- The part forms the bow of an underwater drone and carries its camera can.
- Datum: the bow shell's flat front face; z forward along the axis.
- Shell: 129 mm across at that face, with a pilot 79.4 mm in diameter that stands out 3 mm. Four M3 screws come from inside, on a radius of 47 mm, 90 degrees apart, and reach 6 mm past the face.
- Camera can: aluminium, 56 mm across, from z 12 to 55. Its flange, 86 x 2.5 mm, rests with its back at z 38. Eight M3 screws pass through it from the front, on a radius of 33 mm, 45 degrees apart, and reach 6.5 mm behind it.
- A cable fitting and its cable leave the back of the can and need room.
- Load: a 150 N sideways push at z 59.
- Flooded with sea water to 20 m.
- 20 a year.

Water stands on both sides, so only handling loads the part. A 150 N push gives 150 × 59 = 8,850 N mm. Tipping over the base's edge, that is about 50 N on the worst of four screws. Acetal is ample. It takes threads directly, doesn't corrode against the aluminium can and turns well from bar.

The outside is a cone, 124 mm at the base and 88 mm at the front, so it covers the 86 mm flange. The back is bored to 80 mm for 24 mm. This fits over the shell's pilot and leaves room for the cable. Ahead of it a 56.2 mm bore centres the can, in 14 mm of solid material that takes the eight M3 threads. Four more M3 holes, 10 mm deep, enter from the base.

Bores and cone are cut in one chucking; holes follow on the mill, with four lengthwise slits 2.5 mm wide and deep.

The model, in build123d:

```python
"""Cap."""

import math
from build123d import *

CAP_L, CAP_BASE_R, CAP_TIP_R, SLIT = 38, 62, 44, (2.5, 2.5)
CAP_ROOM_D = 80
CAP_ROOM_L = 24
CAP_SCREW_R = 47
CAN_D = 56
BEZEL_SCREWS = 8
BEZEL_SCREW_R = 33
UP = (Align.CENTER, Align.CENTER, Align.MIN)
CUT = Mode.SUBTRACT
Z = Vector(0, 0, 1)


def polar(r, angle):
    return r * math.cos(math.radians(angle)), r * math.sin(math.radians(angle))


def facing(at, way, side=None):
    """A place whose z points along way, and whose x along side."""
    return Plane(origin=at, x_dir=side, z_dir=way).location


def rod(d, start, way, length, mode=Mode.ADD):
    """A round boss or hole."""
    with Locations(facing(start, way)):
        Cylinder(d / 2, length, rotation=(0, 0, 35), align=UP, mode=mode)


def turned(*points, mode=Mode.ADD):
    """A profile of (radius, z), revolved about z."""
    with BuildSketch(Plane.XZ) as profile:
        Polygon(*points, align=None)
    revolve(profile.sketch, Axis.Z, mode=mode)


BEZEL_HOLES = [polar(BEZEL_SCREW_R, 360 / BEZEL_SCREWS * k) for k in range(BEZEL_SCREWS)]

room, bore = CAP_ROOM_D / 2, CAN_D / 2 + 0.1
with BuildPart() as cap:
    turned((room + 0.5, 0), (CAP_BASE_R, 0), (CAP_TIP_R, CAP_L), (bore + 0.5, CAP_L), (bore, CAP_L - 0.5), (bore, CAP_ROOM_L), (room, CAP_ROOM_L), (room, 0.5))
    for k in range(4):
        with BuildSketch(Plane.XZ.rotated((0, 0, 90 * k))):
            Polygon((CAP_BASE_R - SLIT[1], 0), (CAP_BASE_R + 1, 0), (CAP_TIP_R + 1, CAP_L), (CAP_TIP_R - SLIT[1], CAP_L), align=None)
        extrude(amount=SLIT[0] / 2, both=True, mode=CUT)
    with PolarLocations(CAP_SCREW_R, 4):
        rod(3, (0, 0, 0), Z, 10, CUT)
    with Locations(*BEZEL_HOLES):
        rod(3, (0, 0, CAP_ROOM_L), Z, CAP_L, CUT)

result = cap.part
```
